- Tread for a pool robot's free-running main wheel. A sensor counts the wheel's turns, so it must roll and not skid.
- Datum: the wheel's axis, and depth from the inner edge of the hub's rim at 0 to the hub's outer face at 24 mm. The hub's boss stands 6.3 mm inward of 0, and its four magnet posts 4.5 mm.
- The axis stands 39 mm above the floor.
- Hub, in ASA: rim radius 31.7 mm at 0, 32.0 at 20.5. From 20.5 to 24 a flange has radius 35.4. Its outer face has a ring groove, radius 31.5 to 33.7, 1.2 mm deep. Eight slots, 20° long, lead from the groove through the flange.
- The wheel arch leaves a radius of 42.5 mm.
- Load: 48 N on land, far less under water.
- Vinyl liner, chlorinated water, sun.
- 100,000 a year.

A soft tread on a stiff hub is best made in place, so I injection mould TPE over the finished ASA hub. No tyre has to be stretched on by hand.

- The hub's slots and groove fill with TPE. They tie the tread to a ring in the wheel's face, which locks it even if the bond between the plastics fails.
- The outside radius is 39 mm, which sets the axle height and leaves 3.5 mm to the arch. The surface falls by about 0.3 mm to each edge from its crown at depth 13, where the mould parts. The edges are rounded for the liner.
- Two rows of 32 notches, 3.4 mm wide, give edges that grip a slimy floor. The rows are staggered by half a pitch.
- The inner row runs out at the tyre's edge and draws straight from the mould. The middle row, 0.8 mm deep, is closed at both ends and needs four slides.

The part in CadQuery (millimetres):

```python
"""Tyre."""

import cadquery as cq

WHEEL_R = 39
WHEEL_W = 24
NOTCHES = 32
HUB_RIM_R = 32
HUB_FACE_R = 35.4
INLAY = (31.5, 33.7)


def turned(profile, arc=360):
    """A profile of (r, z) revolved about z; a part turn lies evenly about +x."""
    solid = cq.Workplane("XZ").polyline(profile).close().revolve(arc, (0, 0), (0, 1))
    return solid.rotate((0, 0, 0), (0, 0, 1), -arc / 2 if arc < 360 else 7)


def notches(profile, start_angle):
    """A ring of notches, each with a profile of (x, z) drawn along y."""
    notch = cq.Workplane("XZ").polyline(profile).close().extrude(1.7, both=True).val()
    return (
        cq.Workplane("XY")
        .polarArray(WHEEL_R, start_angle, 360, NOTCHES)
        .eachpoint(lambda loc: notch.moved(loc))
    )


FLANGE_Z, INLAY_Z = WHEEL_W - 3.5, WHEEL_W - 1.2


def tyre_keys():
    """The ring of tyre in the hub's face, and the slots through which it is keyed to the tread."""
    keys = turned([(INLAY[0], INLAY_Z), (INLAY[1], INLAY_Z), (INLAY[1], WHEEL_W), (INLAY[0], WHEEL_W)])
    key = turned(
        [
            (HUB_RIM_R + 0.1, FLANGE_Z),
            (INLAY[1] - 0.1, FLANGE_Z),
            (INLAY[1] - 0.1, INLAY_Z + 0.5),
            (HUB_RIM_R + 0.1, INLAY_Z + 0.5),
        ],
        20,
    )
    for angle in range(20, 360, 45):
        keys = keys.union(key.rotate((0, 0, 0), (0, 0, 1), angle))
    return keys


TREAD_Z = 13


def make_tyre():
    tyre = turned(
        [
            (HUB_RIM_R - 0.3, 0),
            (WHEEL_R - 0.3, 0),
            (WHEEL_R, TREAD_Z),
            (WHEEL_R - 0.25, WHEEL_W),
            (HUB_FACE_R - 0.04, WHEEL_W),
            (HUB_FACE_R, FLANGE_Z),
            (HUB_RIM_R, FLANGE_Z),
        ]
    )
    tyre = tyre.faces("<Z").edges(cq.selectors.RadiusNthSelector(-1)).fillet(1.2)
    tyre = tyre.faces(">Z").edges(cq.selectors.RadiusNthSelector(-1)).fillet(2.4)
    return (
        tyre.union(tyre_keys())
        .cut(
            notches(
                [(1, TREAD_Z - 4.3), (-0.8, TREAD_Z - 3), (-0.8, TREAD_Z + 3), (1, TREAD_Z + 4.3)],
                180 / NOTCHES,
            )
        )
        .cut(notches([(1, -1), (-1.3, -1), (-1.1, 5.5), (1, 6.8)], 0))
    )


result = make_tyre()
```
